In the neck of a moving display figure, a shaft ends in a fork that carries the head. This part joins the shaft to the fork's two arms.

Requirements, from the shaft's axis:
- The shaft ends in an 11.7 mm spigot, behind which it is 26 mm thick.
- The arms are flat steel, 32 mm wide. Their inner faces lie 33.6 mm above the axis and 33.0 mm below it.
- Each arm laps the part by 4 mm, measured along the shaft. Behind the lap there must be room for a weld.
- The head and a visitor's pull together bend the joint with 90 N·m, in the plane of shaft and arms.
- Along the shaft there is room for 15 mm.
- 20 a year are needed.

This is a short bridge between two arms with a moment at its middle, so a flat plate does it. It is 66.6 mm high, to set the arms' spacing, and 32 mm wide, to match them.

At 10 mm thick, each half carries 45 N·m next to the shaft. Counting only the 20 mm of width beside the hole, that is 45,000 / 333 = 135 MPa, a comfortable stress for S355. The thickness also leaves 6 mm of edge behind each 4 mm lap for the weld.

A 12 mm hole takes the spigot with 0.3 mm of play, so the shaft centres itself before it is welded. The hole sits 0.3 mm below the plate's middle, since the arms are not quite evenly spaced. Laser cutting gives outline and hole in one go.

The part in FreeCAD (millimetres):

```python
"""Clevis back. The shaft's axis is Z, and Y is up."""

import FreeCAD as App
import Part
from FreeCAD import Vector

LEVER_PLATE = 10
CLEVIS_WIDE = 32
SPIGOT = 12
EAR_Z = 30
TURN_FLANGE = 3
PIN_PLAY = 0.6
CLEVIS_GAP = (-EAR_Z - TURN_FLANGE, EAR_Z + TURN_FLANGE + PIN_PLAY)  # inner faces of the lower and upper arm, from the shaft's axis

back = Part.makeBox(
    CLEVIS_WIDE,
    CLEVIS_GAP[1] - CLEVIS_GAP[0],
    LEVER_PLATE,
    Vector(-CLEVIS_WIDE / 2, CLEVIS_GAP[0], 0),
)
back = back.cut(Part.makeCylinder(SPIGOT / 2, LEVER_PLATE))

result = back
Part.show(result)
```
